Each of a combat robot's two walking units has an outboard side wall that carries the outer ends of two camshafts. Two walls are needed a year.

Datum: midway between the shafts, on their line; x along the robot, z up.
- Shafts at x ±54, in flanged ball bearings 28.575 across and 7.94 wide. Their flanges, 31.12 x 1.59, face the legs.
- Four tie rods at x ±160, z +24 and -80: 12.7 mm shoulders with 3/8 inch studs, and nuts outside.
- End walls with tabs 12.7 high and 6.35 thick, at x ±163.65 to ±170, z -5.5 and -44.9, each held by a 3 mm pin driven along x. One of the two units has no end wall at its front, so two of its slots stay empty.
- The floor comes up to z -96.5.
- Load: 340 N in the wall's plane in a landing, and 133 N from the side.
- Mass matters greatly.

Two bearings, four rods and four tabs fix the corners of the job; the rest is removing weight. I cut the plate from 6.35 mm 6061 by laser, 340 mm long. It is 124.5 mm high at the ends and 111.5 mm between the shafts, and its lower edge stays 6 mm off the floor.

Both seats are bored to 28.55 mm, a light press on the bearings, and the flanges stop on the leg side. Stud holes of 9.8 mm let the rods' shoulders clamp the plate. Slots 12.9 mm high take the tabs, with a 3 mm hole drilled into each slot's floor for its pin.

Five windows open the plate. Pockets 5.3 mm deep on the leg side leave a 1.05 mm floor inside rims of 1.5 to 2 mm. The metal stays full thickness round the bearings, rods and slots, where the loads enter, and over the last 56 mm at one end.

The part in build123d (millimetres):

```python
"""Outer plate. Drawn flat, with x along the robot and y up from the middle of the lower edge, so the shafts' line is at y = 90.5; the outside face is at z = 0.
ROD_LOW_Z, ROD_TOP_Z, TAB_MID_Z and SHAFT_Z are heights from a level 10 mm below that edge."""

import math
from build123d import *

ROD_X = 160
ROD_LOW_Z, ROD_TOP_Z = 20.5, 124.5
STUD_HOLE = 9.8
PLATE_T, PLATE_LENGTH, PLATE_Z, PLATE_CORNER = 6.35, 340, 10, 10
PLATE_WAIST_X, PLATE_WAIST = 55, 111.5
END_WINDOW = [(139, 47, 11.5), (139, 84, 11.5), (113.5, 67, 19.5)]
LOW_WINDOW = [(34, 19.5, 6), (123.5, 19, 5.5), (113.5, 67, -32), (79.5, 49, 6)]
MID_WINDOW = [(0, 29, 6.5), (47, 59, 6), (-47, 59, 6)]
GUARD_HOLES, GUARD_HOLE_D = [(21, 90.5), (108, 102.5), (137, 111)], 2.7  # for a guard, which this robot does not carry
TAB_H, TAB_PLAY, TAB_PITCH, TAB_MID_Z = 12.7, 0.2, 39.4, 75.3
SPRING_PIN_D = 3
EDGE_THREAD = 9
POCKET_R = 3.3  # corner of the lightening pockets
PLATE_POCKET_X, PLATE_POCKET_DEPTH, PLATE_RIM, WINDOW_RIM = -116, 5.3, 2, 1.5  # on the face toward the legs, from this x on
SEAT_PAD_D, ROD_PAD_D, TAB_PAD, MOTOR_PAD = 31, 16, 34, (58, 33)
SHAFT_X, SHAFT_Z = 54, 100.5
SEAT_D, SEAT_CHAMFER = 28.55, 0.3  # N7, as tight as the bearing bears; retaining compound adds to its grip


def heading(a, b):
    """The direction, in degrees, of the straight that leaves circle a and meets circle b."""
    return math.degrees(math.atan2(b[1] - a[1], b[0] - a[0]) - math.asin((b[2] - a[2]) / math.dist(a[:2], b[:2])))


def touch(circle, way, along=0.0, inward=0.0):
    """Where an outline that runs in this direction touches the circle; moved along it, and into the piece."""
    return Vector(*circle[:2]) + Vector(along, inward - circle[2]).rotate(Axis.Z, way)


def wrap(circles):
    """The face inside a band that is drawn tight round the circles."""
    ways = [heading(a, b) for a, b in zip(circles, circles[1:] + circles[:1])]
    edges = []
    for k, circle in enumerate(circles):
        if circle[2]:
            turn = (ways[k] - ways[k - 1]) % 360 - (360 if circle[2] < 0 else 0)
            edges.append(Edge.make_three_point_arc(*(touch(circle, ways[k - 1] + turn * part) for part in (0, 0.5, 1))))
        edges.append(Edge.make_line(touch(circle, ways[k]), touch(circles[(k + 1) % len(circles)], ways[k])))
    return Face(Wire(edges))


def mirrored(circles):
    return [(-x, z, r) for x, z, r in reversed(circles)]


def inset(circle, by):
    return (*circle[:2], circle[2] - by)


def lightening(outline, kept, rim, ribs=()):
    """The pockets that a mill clears inside an outline, if it leaves a rim along that and round the kept faces."""
    with BuildSketch() as pockets:
        add(outline)
        offset(amount=-rim - POCKET_R)
        add([Face(face.outer_wire().offset_2d(margin + POCKET_R)) for faces, margin in ((kept, rim), (ribs, 0)) for face in faces], mode=Mode.SUBTRACT)
        offset(amount=POCKET_R)
    return pockets.sketch


def strip(start, way, length, width):
    """A round-ended face in the xy plane, whose middle line runs so far this way."""
    with BuildSketch() as sketch:
        with Locations((length / 2, 0)):
            SlotCenterToCenter(length, width)
    return Plane((start.X, start.Y), x_dir=way, z_dir=(0, 0, 1)).location * sketch.face()


def turned(points):
    """The half section of a round piece, from (diameter, z) pairs."""
    return Face(Wire.make_polygon([(d / 2, 0, z) for d, z in points]))


def drilled(at, along, d, depth):
    """The room that a twist drill leaves, to take from a piece."""
    point = d / 2 / math.tan(math.radians(59))
    return Plane(at, z_dir=along).location * Solid.revolve(turned([(0, -1), (d, -1), (d, depth), (0, depth + point)]), 360, Axis.Z)


TAB_Z = [TAB_MID_Z - PLATE_Z + way * TAB_PITCH / 2 for way in (-1, 1)]
NOTCH_X = PLATE_LENGTH / 2 - PLATE_T
SEATS = [(way * SHAFT_X, SHAFT_Z - PLATE_Z) for way in (-1, 1)]
GUARD_SPOTS = [(way * x, z) for way in (-1, 1) for x, z in GUARD_HOLES]
ROD_SPOTS = [(way * ROD_X, z - PLATE_Z) for way in (-1, 1) for z in (ROD_LOW_Z, ROD_TOP_Z)]
EDGE_HOLES = [((way * NOTCH_X, z, PLATE_T / 2), (-way, 0, 0)) for way in (-1, 1) for z in TAB_Z]
PLATE_HALF = [*((PLATE_LENGTH / 2 - PLATE_CORNER, z, PLATE_CORNER) for z in (PLATE_CORNER, ROD_TOP_Z - PLATE_Z)), (PLATE_WAIST_X, PLATE_WAIST + 100, -100)]
PLATE_OUTLINE = PLATE_HALF + mirrored(PLATE_HALF)
PLATE_WINDOWS = [END_WINDOW, LOW_WINDOW, mirrored(END_WINDOW), mirrored(LOW_WINDOW), MID_WINDOW]


def plate_pockets(motor, way=1):
    """Those on this side of PLATE_POCKET_X. The plate stays solid under the bearings' flanges, round the rods and the tabs, and, if motor is set, where a gearmotor is screwed on, which this plate has not; a rib stays each seat."""
    with BuildSketch() as solid:
        with Locations((PLATE_POCKET_X - way * PLATE_LENGTH / 2, 0)):
            Rectangle(PLATE_LENGTH, PLATE_LENGTH)
    with BuildSketch() as pads:
        with Locations(*SEATS):
            Circle(SEAT_PAD_D / 2)
        with Locations(*ROD_SPOTS):
            Circle(ROD_PAD_D / 2)
        with Locations(*[(end * PLATE_LENGTH / 2, z) for end in (-1, 1) for z in TAB_Z]):
            Rectangle(TAB_PAD, TAB_H + TAB_PLAY)
        if motor:
            with Locations(SEATS[1]):
                Rectangle(*MOTOR_PAD)
    frames = [wrap([inset(circle, -WINDOW_RIM) for circle in window]) for window in PLATE_WINDOWS]
    runs = [(Vector(*seat), Vector(*corner[:2]) - seat) for seat, corner in zip(SEATS[::-1], MID_WINDOW[1:])]
    ribs = [strip(seat, run, run.length, PLATE_RIM) for seat, run in runs]
    return lightening(wrap(PLATE_OUTLINE), [*solid.faces(), *pads.faces()], PLATE_RIM, frames + ribs)


def pod_plate(rod_hole, motor):
    """The face toward the legs is on top."""
    with BuildPart() as part:
        with BuildSketch():
            add(wrap(PLATE_OUTLINE))
            for window in PLATE_WINDOWS:
                add(wrap(window), mode=Mode.SUBTRACT)
            with Locations(*[(way * PLATE_LENGTH / 2, z) for way in (-1, 1) for z in TAB_Z]):
                Rectangle(2 * PLATE_T, TAB_H + TAB_PLAY, mode=Mode.SUBTRACT)
        extrude(amount=PLATE_T)
        extrude(Pos(0, 0, PLATE_T) * plate_pockets(motor), PLATE_POCKET_DEPTH, dir=(0, 0, -1), mode=Mode.SUBTRACT)
        with Locations(*ROD_SPOTS):
            Hole(rod_hole / 2)
        with Locations(*GUARD_SPOTS):
            Hole(GUARD_HOLE_D / 2)
        with Locations(*[(*seat, PLATE_T) for seat in SEATS]):
            CounterSinkHole(SEAT_D / 2, SEAT_D / 2 + SEAT_CHAMFER, counter_sink_angle=90)
    return part.part


with BuildPart() as part:
    add(pod_plate(STUD_HOLE, motor=False))
    add([drilled(at, along, SPRING_PIN_D, EDGE_THREAD) for at, along in EDGE_HOLES], mode=Mode.SUBTRACT)

result = part.part
```
